An engraving spindle must reach 12,000 rpm from a 107 W motor that turns at 7,000 rpm, by a 3 mm round belt whose centre line runs on a 28 mm circle at the spindle. Design the motor's pulley. Above the motor's face as datum, the 5 mm shaft reaches 22 mm and has a 0.5 mm flat from 8 mm up; the belt's middle is at 17.5 mm. The motor is bolted under an 8 mm plate with a 17.6 mm hole round the shaft, which the motor's boss fills to 4.5 mm up, and its screw heads reach 12 mm up, between 11 and 18 mm from the axis. A guard stands 29.5 mm from the axis. 300 are needed a year.

The speeds ask for a belt circle of at least 28 x 12,000 / 7,000 = 48 mm. I take 52 mm, which gives 13,000 rpm and leaves nearly 8 % for slip. The rim is 54 mm across and clears the guard by 2.5 mm.

The screw heads settle the profile. A 16 mm hub passes between them and dips 1 mm into the plate's hole, 2.5 mm clear of the motor's boss, and the rim starts 14 mm up, 2 mm above the heads. The groove is half round to fit the belt, with its sides carried straight out to the rim.

Torque is only 107 W / 733 rad/s = 0.15 N m, so one M3 set screw on the shaft's flat holds it. The screw sits in the hub, where a key reaches it under the rim.

It is turned from 6061 aluminium, light for a fast rotor. Bore and groove are cut in one chucking, so the belt runs true.

The part in build123d (millimetres):

```python
"""Motor pulley. z = 0 is the hub's lower end, 7 mm above the motor's face."""

from build123d import *

DRIVE_SHAFT = 5
BELT_D, PULLEY_D, PULLEY_Z = 3, 52, 281
BELT_Z = 291.5  # the belt's middle; this and PULLEY_Z, the hub's lower end, are heights in the machine, where the motor's face is at 274
LEAD_IN = 0.5
Y = Vector(0, 1, 0)
Z = Vector(0, 0, 1)
CUT = Mode.SUBTRACT


def at(x, y, z, way=Z, along=None):
    """A place whose z axis points along way."""
    return Plane((x, y, z), x_dir=along, z_dir=way).location


def turned(*points, mode=Mode.ADD):
    """Revolves corners (diameter, z), or (diameter, z, chamfer), about Z."""
    with BuildSketch(mode=Mode.PRIVATE) as half:
        with BuildLine():
            Polyline(*[(p[0] / 2, p[1]) for p in points], close=True)
        make_face()
        for d, z, size in (p for p in points if len(p) == 3):
            chamfer(half.vertices().sort_by_distance((d / 2, z, 0))[0], size)
    revolve(Plane.XZ.location * half.sketch, Axis.Z, mode=mode)


def drill(places, d, depth, sink=0):
    """Holes from each place into the work; sink: the diameter of a 90 degree countersink or lead-in."""
    with Locations(*places):
        Cylinder(d / 2, depth, align=(Align.CENTER, Align.CENTER, Align.MAX), mode=CUT)
        if sink:
            Cone(d / 2, sink / 2, (sink - d) / 2, align=(Align.CENTER, Align.CENTER, Align.MAX), mode=CUT)


PULLEY_SCREW_Z = 4

groove, rim = BELT_Z - PULLEY_Z, PULLEY_D + 2
with BuildPart() as pulley:
    turned((DRIVE_SHAFT, 0, 0.3), (16, 0, LEAD_IN), (16, groove - 3.5), (rim, groove - 3.5, LEAD_IN), (rim, groove + 3.5, LEAD_IN), (DRIVE_SHAFT, groove + 3.5, 0.3))
    with Locations((0, 0, groove)):
        Torus(PULLEY_D / 2, BELT_D / 2, mode=CUT)
    turned((PULLEY_D, groove - BELT_D / 2), (rim + 2, groove - BELT_D / 2), (rim + 2, groove + BELT_D / 2), (PULLEY_D, groove + BELT_D / 2), mode=CUT)
    drill([at(0, 8, PULLEY_SCREW_Z, Y)], 3, 8)  # set screw, on the shaft's flat

result = pulley.part
```
